- Encloses one side of a robot cabinet and carries the emergency stop.
- Datum: x forward from the arm's axis, y outward, z up from the floor.
- Tower frame at y = 298: M5 threads at x = 36, 191, 346, z = 127 and 932.
- Front post at y = 351, x = 440 to 560: M5 threads at x = 454, z = 132, 289, 591, 892.
- Rear panel: M5 at x = −13, z = 218, 432, 644, 856, 1,077. It reaches down to z = 162.
- Top: level at z = 1,091 to x = 222, then sloping to x = 355, z = 968; M5 at (13, 1,078), (201, 1,078), (328, 975).
- Shelf: underside at z = 963, in front of x = 355.
- Front corner: a trim and a front panel screw on with M5 along the line from (601, 329) to (561, 301), 32 mm from its start, at z = 132, 255, 770, 806, 938.
- Stop button: 22.5 mm hole at (48, 1,020), struck by hand.
- 300 a year.

The post stands 53 mm further out than the tower, so the panel has to step. I fold it from one sheet of 1.9 mm DC01. Two bends make a slanted jog between x = 358 and 434; two more turn the front corner and form a 42 mm return. The folds stiffen a panel almost a metre high without welded ribs, and there is no seam to finish.

The outline follows its neighbours: level top, slope, then under the shelf. The bottom edge is at z = 118, and behind x = 20 it rises to 162 to match the rear panel.

Eighteen 6 mm holes take M5 screws with play. The return is closed off from behind once fitted, so its five holes are 6.4 mm, for pressed-in nuts. A 22.5 mm hole takes the stop button.

Laser cutting and standard bending tools suit 300 a year. It is powder-coated.

The part in CadQuery (millimetres):

```python
"""Side panel near. It is drawn on the -y side, so a y that the brief measures outward is negative in the solid."""

import cadquery as cq

SHEET = 1.9
BEND_R = 2
TOP_Z, SHELF_Z, SHELF = 1091, 968, 4.76
TOWER_Y, BAY_Y = 298, 351  # inside the side panels
CHAMFER_X = -25
SLOPE_X, SHELF_X, JOG_X, BAY_X = 222, 355, 358, 434
NOSE = [(592, BAY_Y + SHEET), (601, 329), (561, 301)]  # the front corner, and the line of its return
SKIRT_Z = 118
CLINCH_HOLE = 6.4
TUBE = 50
FRAME_Z = 112
DECK_Z = FRAME_Z + TUBE
FRAME_SCREWS_X, LOW_SCREW_Z, HIGH_SCREW_Z = (36, 191, 346), 127, 932
REAR_SCREWS = [(-13, z) for z in (218, 432, 644, 856, 1077)]
TOP_SCREWS = [(13, 1078), (201, 1078), (328, 975)]
POST_SCREWS = [(454, z) for z in (132, 289, 591, 892)]
RETURN = 42
RETURN_SCREW = 32
TRIM_SCREWS, FASCIA_SCREWS = (132, 255, 770), (806, 938)
STOP_XZ = (48, 1020)
PANEL_HOLE = 22.5


def offset_path(path, by):
    """The corners of a path, moved to its left."""
    ways = [(cq.Vector(b) - cq.Vector(a)).normalized() for a, b in zip(path, path[1:])]
    lefts = [cq.Vector(-w.y, w.x) for w in ways]
    return [cq.Vector(p) + (a + b) * (by / (1 + a.dot(b))) for p, a, b in zip(path, lefts[:1] + lefts, lefts + lefts[-1:])]


def along_return(distance):
    """A point of the front corner's return, from its outer end."""
    a, b = cq.Vector(NOSE[1]), cq.Vector(NOSE[2])
    return (a + (b - a).normalized() * distance).toTuple()[:2]


RAIL_SCREWS = [(x, z) for x in FRAME_SCREWS_X for z in (LOW_SCREW_Z, HIGH_SCREW_Z)]

# The outside of the panel in plan, from the rear to the end of the return
path = [(CHAMFER_X, TOWER_Y + SHEET), (JOG_X, TOWER_Y + SHEET), (BAY_X, BAY_Y + SHEET), NOSE[0], NOSE[1], along_return(RETURN)]
outside = [cq.Vector(x, -y) for x, y in path]
inside = offset_path([p.toTuple() for p in outside], SHEET)

panel = (
    cq.Workplane("XY", origin=(0, 0, SKIRT_Z))
    .polyline(outside + inside[::-1])
    .close()
    .extrude(TOP_Z - SKIRT_Z)
)

# Bends: the jog's first one turns outward, the others inward
for i in range(1, len(path) - 1):
    tight, wide = (outside[i], inside[i]) if i == 1 else (inside[i], outside[i])
    for corner, radius in ((tight, BEND_R), (wide, BEND_R + SHEET)):
        middle = (corner.x, corner.y, (SKIRT_Z + TOP_Z) / 2)
        panel = panel.edges(cq.selectors.NearestToPointSelector(middle)).fillet(radius)

# The outline as seen from the side
outline = (
    cq.Workplane("XZ")
    .polyline([(CHAMFER_X, DECK_Z), (20, DECK_Z), (20, SKIRT_Z), (620, SKIRT_Z), (620, SHELF_Z - SHELF),
               (SHELF_X - 0.5, SHELF_Z - SHELF), (SHELF_X - 0.5, SHELF_Z), (SLOPE_X, TOP_Z), (CHAMFER_X, TOP_Z)])
    .close()
    .extrude(400, both=True)
)
panel = panel.intersect(outline)

# Screw holes and the stop button's hole in the flank
screws = (
    cq.Workplane("XZ")
    .pushPoints(REAR_SCREWS + TOP_SCREWS + RAIL_SCREWS + POST_SCREWS)
    .circle(6 / 2)
    .extrude(400)
)
stop = cq.Workplane("XZ").center(*STOP_XZ).circle(PANEL_HOLE / 2).extrude(400)

# Clinch holes, square to the return
x, y = along_return(RETURN_SCREW)
way = outside[-1] - outside[-2]
return_plane = cq.Plane(origin=(x, -y, 0), xDir=(0, 0, 1), normal=(way.y, -way.x, 0))
clinches = (
    cq.Workplane(return_plane)
    .pushPoints([(z, 0) for z in TRIM_SCREWS + FASCIA_SCREWS])
    .circle(CLINCH_HOLE / 2)
    .extrude(2 * SHEET, both=True)
)

result = panel.cut(screws).cut(stop).cut(clinches)
```
